- Covers the electronics well in a crawler's camera boom, and comes off for service.
- Datum: camera axis; x across, y astern, z up (mm).
- The boom's top face is at z 33. Its well is 52 wide, from y −108 to 224, corners R7, with a 1.5 mm seal cord in the boom, 2.2 outside the well.
- Ahead, at y −119, it meets a fixed cap: 83.5 wide, upright sides to z 43, then 45 degree shoulders to a top at z 60. The two should look like one body.
- The boom ends at y 235. Lift arms pass on both sides at x ±45.2.
- The circuit board's top is at z 26.6; its plugs and leads need about 12 above the boom's face.
- 1 bar of water outside, 0.5 bar of gas inside; knocks against the pipe's crown.
- 60 a year.

The cap ahead sets the section, so the lid starts with the same shoulders and height. At y −76 a ramp begins that drops the top to z 52. That saves weight over the long rear part and still leaves 15 mm of room above the boom's face.

It is milled from 6061-T6, 354 long, with a pocket that repeats the well's outline. Behind the ramp the roof is 4 mm. At 1 bar over 52 mm it sees 0.75 × 0.1 × (52/4)² = 13 MPa, which leaves plenty for knocks.

At 83.5 wide it keeps 3.5 from the arms on each side. The underside is a plain flat face, since the boom holds the cord.

Eight M3 screws stand outside the cord at x ±33, 96 apart. They come through the sloping shoulders, so each has a counterbore down to z 47 that gives its head a flat seat.

The model, in CadQuery:

```python
"""Boom lid."""

import cadquery as cq

CLEAR = {1.6: 1.8, 2: 2.4, 2.5: 2.9, 3: 3.4, 4: 4.5, 5: 5.5, 6: 6.6}
PLATE = 4.76
BODY_HALF = 50
ARM_GAP = 3.5
INNER_X = BODY_HALF - PLATE
BOOM_HALF = INNER_X - ARM_GAP
BOOM_REAR = 235
TUB_TOP = 33
BAND_TOP, LID_TOP, CAP_TOP, LID_FRONT, RAMP = 43, 52, 60, -119, (-76, -58)
WELL_HALF = 26
WELL_Y = (-108, 224)
LID_SCREWS = [(x, -94 + 96 * k) for x in (-33, 33) for k in range(4)]
LID_SEAT = 47


def rounded(half, y0, y1, r, height):
    return (
        cq.Workplane("XY", origin=(0, (y0 + y1) / 2, 0))
        .rect(2 * half, y1 - y0)
        .extrude(height)
        .edges("|Z")
        .fillet(r)
    )


def roof(y0, y1):
    """The section that lid and cap share, with its 45 degree shoulders."""
    crest = BOOM_HALF - CAP_TOP + BAND_TOP
    half = [(BOOM_HALF, TUB_TOP), (BOOM_HALF, BAND_TOP), (crest, CAP_TOP)]
    return (
        cq.Workplane("XZ", origin=(0, y1, 0))
        .polyline(half + [(-x, z) for x, z in half[::-1]])
        .close()
        .extrude(y1 - y0)
    )


above_lid = (
    cq.Workplane("YZ")
    .polyline([(RAMP[0], CAP_TOP), (RAMP[1], LID_TOP), (BOOM_REAR, LID_TOP), (BOOM_REAR, CAP_TOP)])
    .close()
    .extrude(BOOM_HALF, both=True)
)

lid = (
    roof(LID_FRONT, BOOM_REAR)
    .cut(above_lid)
    .intersect(rounded(BOOM_HALF, LID_FRONT - 10, BOOM_REAR, 3, CAP_TOP))
    .cut(rounded(WELL_HALF, *WELL_Y, 7, LID_TOP - 4))
    .copyWorkplane(cq.Workplane("XY", origin=(0, 0, CAP_TOP)))
    .pushPoints(LID_SCREWS)
    .cboreHole(CLEAR[3], 6.5, CAP_TOP - LID_SEAT)
)

result = lid
```
